- Carries the upright frame of a hand-cranked cable slitter and holds it to a bench. 3,000 a year.
- Datum: midway between the two uprights, x to the right, y to the rear.
- Each upright stands on a 15 × 38 mm foot, centred at x = ±32.5. In each foot are M6 threads, 15 mm deep, at y = ±12.5, and a 4 mm dowel at y = 0 that stands out 4 mm. The dowels set the uprights' spacing.
- M6 × 16 cap screws, heads 10 × 6 mm, come from below. The underside lies flat on the bench.
- Two M8 bench bolts, 22 mm apart in y.
- The bench ends at x = 40, and a crank swings past it from x = 50. To the left there is room to x = -80.
- The crank's handle, at x = 99, is pushed down with 200 N and pulled up with 100 N in a jam.

The crank takes the right side, so the bench bolts go left. I make a plate 108 × 38 × 10 mm that ends flush with the right upright and reaches 28 mm past the left one. Two 9 mm holes sit at x = -58, 10 mm from the end.

Pulling up is the hard case. The plate tips about its left end, so 100 N × 167 mm / 10 mm puts 1.7 kN on the two bolts together, which M8 carries. Across the holes 20 mm of width remains, and 100 N × 157 mm over 333 mm³ is 47 MPa, low for 6061-T6.

Counterbores 6.5 mm deep sink the screw heads clear of the bench and leave 3.5 mm under them, so the screws reach 12.5 mm into the uprights. The dowel holes are 4.02 mm, a close slip fit, and 4.5 mm deep so that the dowels never bottom. Sawn bar, milled, drilled and reamed, needs no tooling; both dowel holes are reamed in one set-up.

The part in FreeCAD (millimetres):

```python
"""Base."""

import math
import FreeCAD as App
import Part
from FreeCAD import Vector

TIGHT = 0.01
FRAME_W = 80
FRAME_D = 38
PLATE_T = 10
CORNER_R = 3
BASE_L, BENCH_HOLE, BENCH_X, BENCH_Y = 108, 9, -58, 11  # holes for M8 bolts, ISO 273
UPRIGHT_T = 15
INNER_X = FRAME_W / 2 - UPRIGHT_T
SCREW_X, SCREW_Y = INNER_X + UPRIGHT_T / 2, 12.5
FRAME_SCREWS = [(x, y) for x in (-SCREW_X, SCREW_X) for y in (-SCREW_Y, SCREW_Y)]
M6_CLEAR = 6.6
CBORE_D = 10.5
CBORE_DEEP = 6.5
DOWEL_D = 4
DOWEL_OUT = 4
DOWEL_CORE = 3.8
UNDER_REAM = 1
DOWEL_HOLE, DOWEL_HOLE_DEEP = DOWEL_D + 2 * TIGHT, DOWEL_OUT + 0.5  # the base slips over the dowels
DOWELS = [(-SCREW_X, 0), (SCREW_X, 0)]


def point(d):
    """The length of a 118 degree drill's point."""
    return d / 2 / math.tan(math.radians(59))


def blind_hole(d, depth, core, under):
    """The room of a tapped or reamed hole, down from z = 0, with the drilled core under it."""
    drilled = depth + under
    tip = point(core)
    hole = Part.makeCylinder(d / 2, depth, Vector(0, 0, -depth))
    drill = Part.makeCylinder(core / 2, drilled, Vector(0, 0, -drilled))
    cone = Part.makeCone(0, core / 2, tip, Vector(0, 0, -drilled - tip))
    return hole.multiFuse([drill, cone]).removeSplitter()


plate = Part.makeBox(BASE_L, FRAME_D, PLATE_T, Vector(FRAME_W / 2 - BASE_L, -FRAME_D / 2, 0))
corners = [e for e in plate.Edges if e.BoundBox.ZLength > PLATE_T / 2]
plate = plate.makeFillet(CORNER_R, corners)

holes = []
for y in (-BENCH_Y, BENCH_Y):
    holes.append(Part.makeCylinder(BENCH_HOLE / 2, PLATE_T, Vector(BENCH_X, y, 0)))
for x, y in FRAME_SCREWS:
    holes.append(Part.makeCylinder(M6_CLEAR / 2, PLATE_T, Vector(x, y, 0)))
    holes.append(Part.makeCylinder(CBORE_D / 2, CBORE_DEEP, Vector(x, y, 0)))
dowel_hole = blind_hole(DOWEL_HOLE, DOWEL_HOLE_DEEP, DOWEL_CORE, UNDER_REAM)
for x, y in DOWELS:
    holes.append(dowel_hole.translated(Vector(x, y, PLATE_T)))

result = plate
for hole in holes:
    result = result.cut(hole)
result = result.removeSplitter()
Part.show(result)
```
